Each of the drone's four arms splits from one main tube into two branch tubes. Two identical plates, one above and one below, join the three tubes; this is that plate. 1,200 a year.

Take the point where the tube axes cross as origin, with X outward along the main tube. Clamps hold the main tube at x = −4 and 67 mm. The branches leave at 37.5° to either side and are clamped 43 and 74 mm from the origin. Every clamp has two M3 bolts, 12 mm to each side of its tube's axis, and presents a flat face to the plate, 10.5 mm from the tube axes. A rotor pulls up with 14 N on each branch, 272 mm from the origin. It works outdoors in the propellers' wash, and every gram flies.

The rotor's 14 N acts 198 mm beyond the outer branch clamp, and the clamps are 31 mm apart. So the inner one is loaded with 14 × 198 / 31 = 89 N and the outer one with 103 N. Plates above and below carry these loads from clamp to clamp.

I laser cut it from 1.52 mm aluminium 6061-T6 and anodise it. The load paths run from bolt to bolt, so the plate is a truss: eight windows are cut out between the twelve bolts, with struts about 4 mm wide between the windows and a solid panel left along the main tube. Window corners have a 3.5 mm radius so that cracks have no sharp place to start.

The rim runs 4.5 mm outside the bolt centres, which leaves 2.8 mm of metal outside the 3.4 mm holes along it. The plate is symmetrical about the main tube, so one cut shape serves above and below, left and right.

The model, in CadQuery:

```python
"""Fork plate. One of the two trussed plates of a fork. The main tube lies along X; z = 0 is the upper plate's face on the clamps, 10.5 mm above the tube axes."""

import math
import cadquery as cq

PLATE = 1.52
M3_CUT = 3.4
WEB, WINDOW_R = 4, 3.5  # struts and corners of the cut-outs
BRANCH_ANGLE = 37.5
FORK_MAIN_CLAMPS = (-4, 67)
FORK_BRANCH_CLAMPS = (43, 74)
CLAMP_BOLT = 12
BOLT_EDGE = 4.5


def polar(radius, angle, across=0, origin=(0, 0)):
    """The point radius along a line at that angle, and across to its left."""
    c, s = math.cos(math.radians(angle)), math.sin(math.radians(angle))
    return (origin[0] + radius * c - across * s, origin[1] + radius * s + across * c)


def cell(nodes):
    """The cut-out between struts that run from node to node."""
    return (
        cq.Workplane("XY")
        .polyline(nodes)
        .close()
        .offset2D(-WEB / 2)
        .extrude(PLATE)
        .edges("|Z")
        .fillet(WINDOW_R)
    )


apex, base = ((at, CLAMP_BOLT) for at in FORK_MAIN_CLAMPS)
mid_out, mid_in, end_out, end_in = (polar(at, BRANCH_ANGLE, across) for at in FORK_BRANCH_CLAMPS for across in (CLAMP_BOLT, -CLAMP_BOLT))
spine = (mid_out[0] - WEB, WEB / 2)
flipped = lambda points: [(x, -y) for x, y in points]
cells = [[mid_in, end_in, end_out, mid_out], [spine, mid_out, apex], [spine, mid_in, mid_out], [base, end_in, mid_in]]
bolts = [apex, base, mid_out, mid_in, end_out, end_in]
rim = [base, end_in, end_out, apex]

plate = (
    cq.Workplane("XY")
    .polyline(rim + flipped(rim)[::-1])
    .close()
    .offset2D(BOLT_EDGE)
    .extrude(PLATE)
)
for nodes in cells:
    window = cell(nodes)
    plate = plate.cut(window).cut(window.mirror("XZ"))

result = (
    plate.faces(">Z")
    .workplane(origin=(0, 0, 0))
    .pushPoints(bolts + flipped(bolts))
    .hole(M3_CUT)
)
```
